This carries an underwater vehicle's electronics in a 136 mm bore; 20 a year. x runs aft from the tube's front, y to starboard, datum height the axis.

Bulkheads 8 thick stand at x = 46 and 328. Side notches from 4.5 to 30.5 below axis leave them 108 wide there, with M3 side threads 10 and 25 below axis; between horns 89 apart their tops lie 2 below axis. On top, hole patterns: control board 42 x 72 at x = 148; power board 80 x 88 at 220; computer x = 60 and 118, y = ±24.5; controller clamp, M3 at (307, ±48.5). Five controllers under it shed heat. Below: modem 38 x 56 at (243, -6); camera 32 x 32 at 302; battery stop (207, ±13); pack 145 x 88 x 44, 1.2 kg, at (128.5, -2), held 2 off the deck by rubber strips and touching nothing sharp, its 7.6 mm straps at x = 85 and 194. A camera mount screws on at x = -16 and -2, inside the nose, whose mouth ends at x = 44 and is 118 mm across. Leads pass a 19 mm hole at (275, 40). On the bench only the rear bulkhead is held.

Boards above, pack below and heat to spread call for a flat aluminium deck. It is 2 mm 5052, which folds without cracking, laser-cut and bent twice into a channel 112 mm wide.

Held at the rear on the bench, the pack's 11.8 N at 208 mm makes 2.5 N·m. The folded sides, 16 mm deep in the middle, keep that near 9 MPa even beside the deck's openings. They deepen to 30 mm at the ends, where ears lap the bulkheads and take countersunk M3 screws. Their lower corners are 63.5 mm from the axis, clear of the bore's 68 mm radius.

A tongue only 30 mm wide runs forward to x = -24 for the camera mount. Boards stand on self-clinching standoffs in 4.2 mm holes and the belly camera on studs in 2.5 mm ones, flush on the far side, so nothing points at the pack. Those holes keep 6 mm from edges and bends. The clamp's two M3 holes come within 2 mm of the bends and the leads' 19 mm hole within 2.5 mm, where about 4 mm keeps a hole true in folding, so all three are left out of the laser's cut. After folding, the clamp's are drilled 2.5 mm and tapped, and the leads' is cut with a hole saw. Slots beside the pack take its straps.

CAD program (CadQuery, mm):

```python
"""Tray. A channel, its top face at z = 0, with a tongue for the front camera."""

import cadquery as cq

CLEAR = {2.5: 2.7, 3: 3.4, 4: 4.5, 5: 5.5, 6: 6.6}  # clearance holes
SINK = 2.24  # countersink across a thread's diameter, ISO 10642
TUBE_L = 380
SPIGOT_L = 44
BELLY_X = 302
SHEET_T = 3
TRAY_X, TRAY_W, TRAY_T, TONGUE_X, TONGUE_W = (46, TUBE_L - SPIGOT_L), 112, 2, -24, 30
FLANGE_H = 30
FLANGE_WAIST = 16
FLANGE_END = 20
EAR_TOP = 5
EAR_SCREW_Z = (-10, -25)
TRAY_WINDOWS = ((64, -21, 115, 21), (130, -21, 197, 21), (228, -28, 258, 16))
BULKHEAD_T = 8
BULKHEAD_X = (TRAY_X[0], TRAY_X[1] - BULKHEAD_T)
BATTERY_SIZE = (145, 88, 44)
BATTERY_Y = -2
STRAP_X = (85, 194)
STRAP_T = 1.5
STRAP_SLOT = (11, 2.4)
PAD_SIZE = (16, 26, 2)
BATTERY_X = TRAY_X[0] + BULKHEAD_T + PAD_SIZE[2] + BATTERY_SIZE[0] / 2
STOP_X = BATTERY_X + BATTERY_SIZE[0] / 2 + PAD_SIZE[2]
STOP_SCREWS = ((4, -13), (4, 13))
CLINCH_D = 4.2
STUD_D = 2.5
COMPUTER_X = 79
COMPUTER_HOLES = [(x, y) for x in (-19, 39) for y in (-24.5, 24.5)]
CONTROL_X, CONTROL_SIZE = 148, (50, 80)
POWER_X, POWER_SIZE = 220, (88, 96)
MODEM_AT, MODEM_SIZE = (243, -6), (46, 64)
CAMERA_SIZE = (38, 38)
MOUNT_SCREW_X = (-16, -2)
CLAMP_X = 307
CLAMP_SCREW_Y = 48.5
GROMMET_AT = (275, 40)
GROMMET_HOLE = 19  # not laser-cut, but sawn after folding


def corners(size, inset):
    return [(i * (size[0] / 2 - inset), j * (size[1] / 2 - inset)) for i in (-1, 1) for j in (-1, 1)]


def panel(x0, y0, x1, y1, radius):
    """A rounded rectangle between two corners, as thick as the tray."""
    return (
        cq.Workplane()
        .center((x0 + x1) / 2, (y0 + y1) / 2)
        .rect(x1 - x0, y1 - y0)
        .extrude(-TRAY_T)
        .edges("|Z")
        .fillet(radius)
    )


def moved(x0, y0, places):
    return [(x0 + x, y0 + y) for x, y in places]


def tray_seats():
    """Holes of the self-clinching standoffs and studs as {diameter: places}; each lies 6 or more from edges and bends, and is left sharp."""
    boards = moved(CONTROL_X, 0, corners(CONTROL_SIZE, 4)) + moved(POWER_X, 0, corners(POWER_SIZE, 4)) + moved(*MODEM_AT, corners(MODEM_SIZE, 4))
    return {CLINCH_D: boards + moved(COMPUTER_X, 0, COMPUTER_HOLES), STUD_D: moved(BELLY_X, 0, corners(CAMERA_SIZE, 3))}


def tray_threads():
    """M3, for the controller clamp; not laser-cut, but drilled 2.5 and tapped after folding, since the bends are near."""
    return [(CLAMP_X, -CLAMP_SCREW_Y), (CLAMP_X, CLAMP_SCREW_Y)]


def tray_holes():
    """Clearance holes for the battery stop and the camera mount."""
    return moved(STOP_X, 0, STOP_SCREWS) + [(x, 0) for x in MOUNT_SCREW_X]


def ear_screws(side):
    """Places on the outside of one flange, whose local y runs up on side -1 and down on side 1."""
    return [(x + BULKHEAD_T / 2, -side * z) for x in BULKHEAD_X for z in EAR_SCREW_Z]


def flange_outline(bend_end):
    """(x, depth below the tray's top face) from the front of the bend round to its back; the bend ends at that depth."""
    (front, back), ramp = TRAY_X, FLANGE_H - FLANGE_WAIST
    half = [(BULKHEAD_T, bend_end), (BULKHEAD_T, EAR_TOP), (0, EAR_TOP), (0, FLANGE_H), (FLANGE_END, FLANGE_H), (FLANGE_END + ramp, FLANGE_WAIST)]
    return [*[(front + x, depth) for x, depth in half], *[(back - x, depth) for x, depth in reversed(half)]]


def strap_slots():
    return [(x, BATTERY_Y + side * (BATTERY_SIZE[1] + STRAP_T) / 2) for x in STRAP_X for side in (-1, 1)]


def channel_block(inset):
    """The channel's outside, or its inside if inset by the sheet's thickness."""
    return (
        cq.Workplane(origin=(front, 0, -EAR_TOP - inset))
        .box(back - front, TRAY_W - 2 * inset, EAR_TOP, centered=(False, True, False))
        .edges("|X and >Z")
        .fillet(2 * TRAY_T - inset)
    )


front, back, half = TRAY_X[0] + BULKHEAD_T, TRAY_X[1] - BULKHEAD_T, TRAY_W / 2

tray = channel_block(0).cut(channel_block(TRAY_T))
for y in (half, TRAY_T - half):
    flange = (
        cq.Workplane("XZ", origin=(0, y, 0))
        .polyline([(x, -depth) for x, depth in flange_outline(2 * TRAY_T)])
        .close()
        .extrude(TRAY_T)
    )
    tray = tray.union(flange)
tray = tray.union(panel(TONGUE_X, -TONGUE_W / 2, front + 2 * SHEET_T, TONGUE_W / 2, SHEET_T))

for window in TRAY_WINDOWS:
    tray = tray.cut(panel(*window, 5))
tray = tray.copyWorkplane(cq.Workplane("XY"))
for d, places in (*tray_seats().items(), (3, tray_threads()), (CLEAR[3], tray_holes()), (GROMMET_HOLE, [GROMMET_AT])):
    tray = tray.pushPoints(places).hole(d, TRAY_T)
tray = tray.pushPoints(strap_slots()).slot2D(*STRAP_SLOT).cutBlind(-TRAY_T)

for side in (-1, 1):
    outside = cq.Plane(origin=(0, side * half, 0), xDir=(1, 0, 0), normal=(0, side, 0))
    tray = (
        tray.copyWorkplane(cq.Workplane(outside))
        .pushPoints(ear_screws(side))
        .cskHole(CLEAR[3], 3 * SINK, 90, depth=TRAY_T)
    )

result = tray
```
